- Roofs the battery trough in a delivery robot's base, carries two circuit boards and holds the battery's plug.
- Datum: x rearward from the drive axle, y from the middle to the robot's right, z from the floor, in mm.
- Trough: 118 wide inside, floor at z 38. Its flanges, at z 100, have M4 threads at x 115 and 189, y ±72. Trough and flanges end at x 222.
- Battery: 240 x 116 x 60, edges rounded 4, slid in from the rear until its front stands at x −14.5; middle at z 68.
- Plug: at y 12, z 68. Its 36 x 14 nose floats 2 each way; two M4 screws 60 apart hold it.
- Boards: M3 screws on 110 x 140 about x 152, and on 80 x 120 about x 42.
- A lid closes the rear at x 231 with M4 screws at y ±69, z 55 and 85.
- The drive wheels' axles, which move up and down, end at y ±113.
- A hand rams the battery home with 100 N.
- Indoors; 3,000 a year.

Roof, plug wall and lid supports can be one piece of 4 mm S235, cut by laser, bent along two lines and zinc plated. At 4 mm the sheet takes the M3 and M4 threads itself, so boards, plug and lid need no nuts.

The roof is 158 mm wide and rests on the flanges, clear of the axles. At the front a wall 110 mm wide hangs into the 118 mm trough. Its window of 41 x 19 mm leaves the plug's nose its 2 mm of float and 0.5 mm more each way. The 100 N push acts 34 mm below the roof's middle: 100 × 34 / (110 × 4² / 6) = 12 MPa at the bend.

At the rear a full wall would shut the battery in. Two ears, each 20 mm wide, take the lid's screws and stand 118 mm apart, so the 116 mm battery passes between them. The hand that pushes it home passes there too, and edges left as the laser cuts them could cut it. So the edges of the ears and of the notch between them are broken by 0.4 mm on both faces before plating, and so are the roof's sides, which run on from them.

The part in CadQuery (millimetres):

```python
"""Battery cover. Roofs the trough and carries two boards. Its front wall holds the battery's plug, and two ears at the rear take the lid's screws."""

import cadquery as cq

SIDES = (-1, 1)
CLEAR = {3: 3.4, 4: 4.5, 5: 5.5, 6: 6.6, 8: 9, 10: 11}  # clearance holes by thread
EDGE_BREAK = 0.4  # on cut edges that a hand meets


def pair(x, y):
    """A point and its twin on the other side of the robot."""
    return [(x, side * y) for side in SIDES]


def four(x, y):
    return pair(-x, y) + pair(x, y)


def grid(centre, dx, dy):
    return [(centre[0] + x, centre[1] + y) for x, y in four(dx / 2, dy / 2)]


LENGTH = 462
PLATE_T = 4
TROUGH_Z = 34
TROUGH_Y = 61
WING_Z = 96  # underside
TROUGH_TOP, WING_TOP = TROUGH_Z + PLATE_T, WING_Z + PLATE_T
BATTERY = (240, 116, 60)
BATTERY_PLAY = 1
LID_X = LENGTH / 2
PAD_T = 5.5
BATTERY_X, BATTERY_Z = LID_X - PAD_T - BATTERY[0], TROUGH_TOP + BATTERY[2] / 2  # middle of its front face
COVER_Y, COVER_TOP, COVER_SCREWS = 79, WING_TOP + PLATE_T, pair(115, 72) + pair(189, 72)
LID_SCREWS = grid((0, BATTERY_Z + 2), 138, 30)
PLUG_NOSE = (36, 14, 20)
PLUG_PITCH = 60
PLUG_Y = 12
PLUG_FLOAT = 2
BOARD_EDGE = 5
POWER_AT = (152, 0)
POWER = (120, 150)
CONTROL_AT, CONTROL = (42, 0), (90, 130)


def board_holes(size, centre=(0, 0)):
    return grid(centre, size[0] - 2 * BOARD_EDGE, size[1] - 2 * BOARD_EDGE)


POWER_SCREWS, CONTROL_SCREWS = board_holes(POWER, POWER_AT), board_holes(CONTROL, CONTROL_AT)


def block(front, rear, bottom, top, radius):
    """A block across the cover, with its two upper bends rounded."""
    return (
        cq.Workplane(origin=(front, 0, bottom))
        .box(rear - front, 2 * COVER_Y, top - bottom, centered=(False, True, False))
        .edges("|Y and >Z")
        .fillet(radius)
    )


def rounded(points, width, height):
    """Rectangles with 2 mm corners, centred on the points."""
    return cq.Sketch().push(points).rect(width, height).reset().vertices().fillet(2).reset()


def holes(points, d):
    """Upright holes through everything."""
    return cq.Workplane().pushPoints(points).circle(d / 2).extrude(COVER_TOP)


wall, low = BATTERY_X - PLATE_T / 2, TROUGH_TOP + 8

# Bent sheet with an inside radius of one thickness
cover = block(BATTERY_X - PLATE_T, LID_X, low, COVER_TOP, 2 * PLATE_T).cut(
    block(BATTERY_X, LID_X - PLATE_T, low, WING_TOP, PLATE_T)
)

# The battery passes between the ears
notch = rounded([(LID_X, 0)], 28, BATTERY[1] + 2 * BATTERY_PLAY)
cover = cover.cut(cq.Workplane().placeSketch(notch).extrude(COVER_TOP))

# The front wall hangs inside the trough
corners = rounded(pair(wall, TROUGH_Y + 24), 24, 60)
cover = cover.cut(cq.Workplane().placeSketch(corners).extrude(COVER_TOP))

cover = cover.edges("|X").edges("<Z").fillet(3)

# From the notch's front edges the break runs on round both ears and along the roof's sides
cover = (
    cover.edges("|Y")
    .filter(lambda edge: abs(edge.Center().x - (LID_X - 14)) < 0.1)
    .chamfer(EDGE_BREAK)
)

# Opening for the plug, with a screw hole on each side
plug = (
    rounded(
        [(PLUG_Y, BATTERY_Z)],
        PLUG_NOSE[0] + 2 * PLUG_FLOAT + 1,
        PLUG_NOSE[1] + 2 * PLUG_FLOAT + 1,
    )
    .push([(PLUG_Y + side * PLUG_PITCH / 2, BATTERY_Z) for side in SIDES])
    .circle(4 / 2)
    .reset()
)
cover = cover.cut(cq.Workplane("YZ").placeSketch(plug).extrude(BATTERY_X - PLATE_T))

# Screw holes for the boards, the cover and the lid
lid_holes = (
    cq.Workplane("YZ", origin=(LID_X, 0, 0))
    .pushPoints(LID_SCREWS)
    .circle(4 / 2)
    .extrude(-PLATE_T)
)
result = (
    cover.cut(holes(POWER_SCREWS + CONTROL_SCREWS, 3))
    .cut(holes(COVER_SCREWS, CLEAR[4]))
    .cut(lid_holes)
)
```
